- Code disc of an optical encoder: 100 equal lines a turn.
- Datum: the shaft's axis.
- Sensor: a fork that reads at R11. Its gap is 1.7 mm wide with the disc in the middle, and its throat ends at R13.4.
- Hub: spigot 6.96 mm across, with three half-round keys of 0.96 mm diameter at 60, 180 and 300°. A plastic head is formed over the disc.
- Speed up to 3,900 rpm, both ways.
- Indoor air with paper dust; edges must stay clean and free of rust.
- 500,000 a year.

A hundred lines at R11 are 0.69 mm apart. That is coarse enough to punch, so the disc is stamped from 0.2 mm stainless 304 and needs no printed film or glass. Light passes through real slots, and bare stainless edges do not rust.

Each slot is 0.34 mm wide, about half the pitch, so light and dark last equally long. It is 1.8 mm long, which leaves room for radial error round the sensor's spot. The bars between slots narrow to about 0.3 mm at their inner end. Punching every fourth slot at each of four stations leaves more metal between neighbouring punches.

The outside is 25.4 mm, 0.7 mm short of the throat's end, and leaves a closed rim of 0.8 mm round the slots. The 7 mm bore fits the spigot with 0.04 mm of play, and three half-round notches of 1 mm take its keys.

The part in CadQuery (millimetres):

```python
"""Encoder disc."""

import cadquery as cq

LINES, OPTICAL_R, LINE_L, LINE_W = 100, 11, 1.8, 0.34
DISC_D = 25.4
DISC_T = 0.2
DISC_BORE = 7
DISC_KEYS, DISC_KEY_D = 3, 1  # half-round, in the disc's bore


keys = (
    cq.Workplane("XY")
    .polarArray(DISC_BORE / 2, 180 / DISC_KEYS, 360, DISC_KEYS)
    .circle(DISC_KEY_D / 2)
    .extrude(DISC_T)
)

disc = (
    cq.Workplane("XY")
    .circle(DISC_D / 2)
    .circle(DISC_BORE / 2)
    .polarArray(OPTICAL_R, 0, 360, LINES)
    .slot2D(LINE_L, LINE_W)
    .extrude(DISC_T)
    .cut(keys)
)

result = disc
```
